A charged closing spring is held back by one lever, which a light touch must release. Design that lever. Datum is its fixed pivot, a journal of 11.88 mm; sizes are (rearward, up) in mm.

A hardened tooth on the cam shaft meets the lever at (33.7, −17.3) and pushes forward and up, 42° above horizontal. The push is about 260 N at rest, with an estimated blow of 3.4 kN at the end of each charge. The lever is kept from turning by a 10 mm shaft at (−14, 90), which is cut to half round: turned, it lets the lever's end pass.

A return spring pulls rearward on a post with a 3 mm shank at (−2, 33). An interlock link draws on a stud with a 5 mm shank at (−4, 58). The lever moves between a steel plate and that link, 5.5 mm apart. The tooth spans from 1 to 7 mm off the plate. 15,000 operations; 20,000 levers a year.

Light release comes from leverage. The tooth's push passes only 9.7 mm from the pivot, while the tip leans on the release shaft 90.8 mm away. So 260 N at the tooth becomes 260 × 9.7/90.8 = 28 N at the shaft, and the 3.4 kN blow about 360 N.

The tooth bears on a round nose of 5 mm radius, centred at (30, −13.9). The tip ends 0.3 short of the release shaft's centre distance. There it leans on the shaft's round side, with its push almost through the axis, so it hardly tries to turn the shaft; the half-round cut then lets it by.

A 24 mm boss surrounds the 12 mm pivot hole. The long arm carries the holes for spring post and stud. At 5 thick the lever runs free in its 5.5 mm space and still laps the tooth by 4.3.

The outline is flat, so it is fine-blanked and the pivot reamed. Nose and tip rub under load: hence 16MnCr5, case-hardened, with the tip ground.

The model, in build123d:

```python
"""Closing prop."""

from math import acos, asin, atan2, cos, degrees, dist, radians, sin
from build123d import *

ADD, CUT = Mode.ADD, Mode.SUBTRACT
SIDES = (-1, 1)
RIGHT = (1, 0, 0)
REAR = (0, 1, 0)
UP = (0, 0, 1)
O = (0, 0)


def polar(centre, radius, angle):
    return centre[0] + radius * cos(radians(angle)), centre[1] + radius * sin(radians(angle))


def bearing(start, end):
    return degrees(atan2(end[1] - start[1], end[0] - start[0]))


def seen_from(origin, point):
    return point[0] - origin[0], point[1] - origin[1], *point[2:]


CAM_SHAFT = (32, 127)
CLOSE_SHAFT = (-12, 262)
PROP = (2, 172)
LEVER_T = 5
PROP_HOOK = (0, 205)
PROP_STUD = (-2, 230)
PROP_PIVOT_D = 12


def outline(*corners):
    """A polygon; a corner's third number is its radius."""
    with BuildSketch() as sketch:
        Polygon(*[c[:2] for c in corners], align=None)
        for radius in sorted({c[2] for c in corners if len(c) > 2}):
            fillet([v for v in sketch.vertices() if any(c[2:] == (radius,) and dist(c[:2], (v.X, v.Y)) < 1e-6 for c in corners)], radius)
    return sketch.sketch


def disc(centre, diameter):
    with BuildSketch() as sketch:
        with Locations(centre):
            Circle(diameter / 2)
    return sketch.sketch


def arm(a, width_a, b, width_b=None):
    """Two round ends and their tangents: a link, a lever or a slot."""
    ra, rb, way = width_a / 2, (width_b or width_a) / 2, bearing(a, b)
    side = degrees(acos((ra - rb) / dist(a, b)))
    with BuildSketch() as sketch:
        with BuildLine():
            ThreePointArc(polar(a, ra, way + side), polar(a, ra, way + 180), polar(a, ra, way - side))
            ThreePointArc(polar(b, rb, way - side), polar(b, rb, way), polar(b, rb, way + side))
            for s in SIDES:
                Line(polar(a, ra, way + s * side), polar(b, rb, way + s * side))
        make_face()
    return sketch.sketch


def prism(sketches, axis, start, end, mode=ADD, draft=0, blend=0):
    """Extrudes a sketch, or a list of them, along an axis; with draft it narrows toward the end, and blend rounds that end's edges.
    Across X a sketch is (y, z), across Y (x, z), across Z (x, y)."""
    plane = {"X": Plane.YZ, "Y": Plane.XZ, "Z": Plane.XY}[axis].offset(-start if axis == "Y" else start)
    way = Vector({"X": RIGHT, "Y": REAR, "Z": UP}[axis]) * (end - start)
    solids = [Solid.extrude(plane * sketch.face(), way) for sketch in (sketches if isinstance(sketches, list) else [sketches])]
    if draft:
        neutral = Plane(plane.origin, z_dir=way)
        solids = [s.draft([f for f in s.faces() if abs(f.normal_at().dot(neutral.z_dir)) < 0.5], neutral, draft) for s in solids]
    if blend:
        solids = [s.fillet(blend, s.faces().sort_by(Axis(plane.origin, way))[-1].edges()) for s in solids]
    add(solids, mode=mode)


def blank(thickness, *sketches, mode=ADD):
    prism(list(sketches), "Z", 0, thickness, mode)


def pierce(thickness, *sketches):
    blank(thickness, *sketches, mode=CUT)


def inside_corners(builder, edges=None):
    """The sharp inside corners among these edges, or among the upright edges of a flat piece."""
    corners, faces = [], [(face, set(face.edges())) for face in builder.faces()]
    for edge in edges or builder.edges().filter_by(Axis.Z):
        normals = [face.normal_at(edge @ 0.5) for face, rim in faces if edge in rim]
        if len(normals) == 2 and normals[0].dot(normals[1]) < 0.95 and builder.part.is_inside(edge @ 0.5 + (normals[0] - normals[1]) * 0.05):
            corners.append(edge)
    return corners


PROP_NOSE = (0, 31.1)


def latch_edge(pivot, shaft):
    """Radius and angle of the edge with which a latch leans on its half-round shaft."""
    span = dist(pivot, shaft)
    return span - 0.3, bearing(pivot, shaft) - degrees(asin(5.03 / span))


reach, edge = latch_edge(PROP, CLOSE_SHAFT)
nose, hook = seen_from(PROP, (CAM_SHAFT[0] + PROP_NOSE[0], CAM_SHAFT[1] + PROP_NOSE[1])), seen_from(PROP, PROP_HOOK)
with BuildPart() as part:
    blank(LEVER_T, arm(O, 24, nose, 10), disc(seen_from(PROP, PROP_STUD), 13),
          outline((-8, 0), polar(O, reach - 8, edge), polar(O, reach, edge), polar(O, reach, edge - 4), (hook[0] + 5, hook[1] + 5), (hook[0] + 5, hook[1] - 5), (8, 0)))
    fillet(inside_corners(part), 1.5)
    pierce(LEVER_T, disc(O, PROP_PIVOT_D), disc(hook, 3), disc(seen_from(PROP, PROP_STUD), 5))

result = part.part
```
